It surrounds a vacuum oven's chamber mouth, closes the insulation's front, and carries hinges and latch keeper. 400 a year.
- Datum: bench, front middle; x right, y back, z up.
- Chamber flange: 264 square, corners R26, centre z 373, y 48 to 53, hot. The frame goes on over it from the front.
- The gasket's skirt, 278 square, lands at y 59. Wool starts at y 60.
- Deck: top z 159, M4 at x ±148, y 46.
- Skins: x ±210.2, z 586.2; front returns end at y 0.8.
- Liner: 3.2 rivets at x ±198, z 205, 310, 490.
- Hinges, right: M4 at y 15.5, z 178, 208, 538, 568, backed by corner brackets. Each bears (60 N x 427 + 69 N x 216) / 360 = 113 N sideways.
- Keeper, left: M4 at x −184.5 and −172.5, z 434; 40 N forward.
- The door's pane, 332 x 340, reaches back to y 46.

The mouth lies 48 behind the cabinet's front, but the hinges sit right at the front. So the frame is a shallow tray, open toward the door, and the pane has room inside it. It is folded from one sheet of 1 mm DC01 steel, laser cut and powder coated.

The opening is 268 square with R28 corners. That leaves 2 all round for the frame to slip over the chamber's flange. The face then stands at y 59, 6 behind the flange, so metal doesn't touch hot metal, and the gasket's skirt closes the gap.

The sides run forward by 58, to y 2, because the hinge screws are at y 15.5. Sill and top need only 22, which covers the deck screws at y 46 and stiffens the long edges.

A flange of 1 mm would bend under 113 N at a hinge, so it only locates the leaves, and the brackets behind them take the load. The keeper's 40 N goes into two M4 clinch nuts in the face, which a welded 2.5 mm angle stiffens.

The model, in build123d:

```python
"""Front frame."""

from build123d import *

RIGHT = Vector(1, 0, 0)
BACK = Vector(0, 1, 0)
LEFT = -RIGHT
FRONT = -BACK
SIDES = (-1, 1)
CLEAR = {3: 3.4, 4: 4.5, 5: 5.5, 6: 6.6}
CLINCH_HOLE = {3: 4.2, 4: 5.4, 5: 6.4, 6: 8.7}
WIDTH = 422
HEIGHT = 587
COVER_T = 0.8
SKIN_T = 1
HALF = WIDTH / 2
INNER = HALF - COVER_T
DECK_Z = 159
AXIS_Z = 373
BORE = 228
BORE_R = 8
MOUTH_Y = 48
FLANGE_W, FLANGE_T = 264, 5  # faced from plate of 6 on the welded chamber
HOOP_W = 277
LIP_ROOM = 6  # from the flange's back to the front frame: bolt play and weld shrinkage take 2 at most
FRAME_Y, FRAME_OPENING = MOUTH_Y + FLANGE_T + LIP_ROOM, FLANGE_W + 4
FRAME_TOP, FRAME_EDGE_Y, FRAME_SILL = HEIGHT - 2, 2, 22
FRAME_SCREW_XY = [(s * 148, FRAME_Y - 13) for s in SIDES]
JACKET = HOOP_W + 1
WOOL_T = 50
WOOL_Y = FRAME_Y + SKIN_T
LINER_X = JACKET / 2 + WOOL_T
LINER_FIX_OUT = 9
RIVET_HOLE = 3.4
LINER_FIX_X = LINER_X + LINER_FIX_OUT
LINER_FIX_ZS = (205, 310, 490)
DOOR_GAP = 5
HINGE_ZS = (-180, 180)
HINGE_Y = -DOOR_GAP / 2
HINGE_HOLE_Y = 18
HINGE_HOLE_Z = 15
HINGE_SCREW_ZS = [z + s * HINGE_HOLE_Z for z in HINGE_ZS for s in SIDES]
LATCH_X, LATCH_Z = -188.5, 378
KEEPER_SCREW_Z = 56
KEEPER_SCREW_XS = (4, 16)


def across(y):
    """The x, z plane at depth y; its normal points to the front."""
    return Plane.XZ.offset(-y)


def bent(points, t, r=None):
    """Section of a folded sheet: the metal lies left of the path, with inside radius r (t if left out)."""
    path = [Vector(p) for p in points]
    ways = [(b - a).normalized() for a, b in zip(path, path[1:])]
    lefts = [Vector(-w.Y, w.X) for w in ways]
    corners = [p + (m + n) * (t / (1 + m.dot(n))) for p, m, n in zip(path[1:], lefts, lefts[1:])]
    with BuildSketch() as section:
        Polygon(*path, path[-1] + lefts[-1] * t, *corners[::-1], path[0] + lefts[0] * t, align=None)
        for p, q, u, v in zip(path[1:], corners, ways, ways[1:]):
            inside, outside = (q, p) if u.cross(v).Z > 0 else (p, q)
            fillet(section.vertices().sort_by_distance(inside)[0], r or t)
            fillet(section.vertices().sort_by_distance(outside)[0], (r or t) + t)
    return section.sketch


def flange(start, end, back, out, length, t, mitre=(False, False)):
    """A square flange with its bend. start to end is the outside corner; the parent sheet lies toward back and ends 2 t from it."""
    start, end = Vector(start), Vector(end)
    way = (end - start).normalized()
    section = Plane(start, x_dir=back, z_dir=back.cross(out)) * bent([(0, length), (0, 0), (3 * t, 0)], t)
    with BuildPart() as part:
        extrude(section, (end - start).length, dir=way)
        for cut, corner, inward in zip(mitre, (start, end), (way, -way)):
            if cut:
                split(bisect_by=Plane(corner + out * 2 * t, z_dir=inward - out))
    return part.part


def circles(plane, points, d):
    """Round holes of one size."""
    with BuildSketch(plane) as sketch:
        with Locations(*points):
            Circle(d / 2)
    return sketch.sketch


def mouth_ring(y, outside, inside=0):
    """A square or square ring whose corners are concentric with the chamber's."""
    with BuildSketch(across(y)) as sketch:
        RectangleRounded(outside, outside, BORE_R + (outside - BORE) / 2)
        if inside:
            RectangleRounded(inside, inside, BORE_R + (inside - BORE) / 2, mode=Mode.SUBTRACT)
    return sketch.sketch


LINER_FIX_XZ = [(s * LINER_FIX_X, z) for s in SIDES for z in LINER_FIX_ZS]
HINGE_SCREW_YZ = [(HINGE_Y + HINGE_HOLE_Y, AXIS_Z + z) for z in HINGE_SCREW_ZS]
KEEPER_SCREW_XZ = [(LATCH_X + x, LATCH_Z + KEEPER_SCREW_Z) for x in KEEPER_SCREW_XS]

t, deep = SKIN_T, WOOL_Y - FRAME_EDGE_Y
section = [(WOOL_Y - FRAME_SILL, DECK_Z), (WOOL_Y, DECK_Z), (WOOL_Y, FRAME_TOP), (WOOL_Y - FRAME_SILL, FRAME_TOP)]
with BuildPart() as part:
    extrude(Plane.YZ * bent(section, t), INNER - 2 * t, both=True)
    for s in SIDES:
        add(flange((s * INNER, WOOL_Y, DECK_Z + 2.3 * t), (s * INNER, WOOL_Y, FRAME_TOP - 2.3 * t), LEFT * s, FRONT, deep, t))
    extrude(Pos(0, 0, AXIS_Z) * mouth_ring(WOOL_Y, FRAME_OPENING), t, mode=Mode.SUBTRACT)
    for plane, points, d in (
        (across(WOOL_Y), LINER_FIX_XZ, RIVET_HOLE),
        (across(WOOL_Y), KEEPER_SCREW_XZ, CLINCH_HOLE[4]),
        (Plane.XY.offset(DECK_Z), FRAME_SCREW_XY, CLEAR[4]),
        (Plane.YZ.offset(INNER - t), HINGE_SCREW_YZ, CLEAR[4]),
    ):
        extrude(circles(plane, points, d), t, mode=Mode.SUBTRACT)

result = part.part
```
